Two gripper jaws have to move equally and oppositely, and this lever makes them do so. It turns on a fixed 3 m6 dowel, which is the datum. Two 1.5 m6 dowels, one per jaw, run on straight lines 3.6 mm to either side of it and travel from 1.6 mm before to 1.6 mm past the centre, in opposite directions. They stand on bars whose tops are at z 0 and reach z 1.2; the jaws pass over at z 2.2. The lever is lowered on to all three dowels with the jaws at their outer ends, through an opening 6.7 mm along the travel and 10.8 across. If one jaw is blocked, 68 N along the travel passes through. The gripped part has to repeat its centre within 0.05 mm, and the lever's play is most of that. 1,000 a year.

Play decides this part. The eye is ground to 3.015 H6 and the two forks are milled to 1.525 ±0.01 and gauged. At the loosest the centre can move to either side by 0.018 mm from the forks and 0.010 from the eye.

From the middle to the ends of travel the dowels move from 3.6 to 3.94 mm from the pivot. The forks start at 2.6, which leaves 0.25 mm inside the dowel, and run out at the lever's tips at 4.6. A 5 mm hub surrounds the eye.

At the ends of travel the force square to the lever is 74 N. Bending a prong 0.94 mm wide and 2 thick from the fork's root, it gives about 340 MPa. I therefore mill the lever from hardened spring steel strip, which also spares a heat treatment that could close the forks.

One face has chamfers on eye and forks. It goes down first and finds the dowels.

The part in FreeCAD (millimetres):

```python
"""Equalizer. A lever with a fork at each end; it goes on with its chamfered face down"""

import math
import FreeCAD as App
import Part
from FreeCAD import Vector

EYE_PLAY, FORK_PLAY = 0.015, 0.025  # of the equalizer's ground eye and gauged forks, over the nominal size of their m6 dowels
EDGE = 0.2  # broken edge
LEAD = 0.3  # lead-in chamfer
PIVOT_D = 3
BAR_PIN_D = 1.5
LEVER_L, LEVER_W, LEVER_T, LEVER_HUB, LEVER_R, FORK_ROOT = 9.2, 3.4, 2, 5, 0.7, 2.6
LEVER_EYE, FORK_W = PIVOT_D + EYE_PLAY, BAR_PIN_D + FORK_PLAY


def flared_slot(length, width, flare, angle, depth):
    """A slot along x from its round end at x = 0, down from z = 0, whose mouth is chamfered at that angle to its walls."""
    r = width / 2
    drop = flare / math.tan(math.radians(angle))
    side = [Vector(r, r + flare, 0), Vector(r, r, -drop), Vector(r, r, -depth)]
    other_side = [Vector(p.x, -p.y, p.z) for p in reversed(side)]
    axis = [Vector(r, 0, -depth), Vector(r, 0, 0)]

    half = Part.Face(Part.makePolygon(side + axis + side[:1]))
    round_end = half.revolve(Vector(r, 0, 0), Vector(0, 0, 1), 180)
    section = Part.Face(Part.makePolygon(side + other_side + side[:1]))
    straight = section.extrude(Vector(length - r, 0, 0))
    return round_end.fuse(straight).removeSplitter()


def lever_blank():
    bar = Part.makeBox(LEVER_L, LEVER_W, LEVER_T, Vector(-LEVER_L / 2, -LEVER_W / 2, 0))
    corners = [e for e in bar.Edges if e.BoundBox.ZLength > LEVER_T / 2]
    bar = bar.makeFillet(LEVER_R, corners)
    hub = Part.makeCylinder(LEVER_HUB / 2, LEVER_T)
    return bar.fuse(hub).removeSplitter()


lever = lever_blank()

fork = flared_slot(LEVER_L - 2 * FORK_ROOT, FORK_W, EDGE, 45, LEVER_T)
fork.translate(Vector(FORK_ROOT, 0, LEVER_T))
for turn in (0, 180):
    lever = lever.cut(fork.rotated(Vector(0, 0, 0), Vector(0, 0, 1), turn))

lever = lever.cut(Part.makeCylinder(LEVER_EYE / 2, LEVER_T))
lever = lever.cut(Part.makeCone(LEVER_EYE / 2, LEVER_EYE / 2 + LEAD, LEAD, Vector(0, 0, LEVER_T - LEAD)))

result = lever.removeSplitter()
Part.show(result)
```
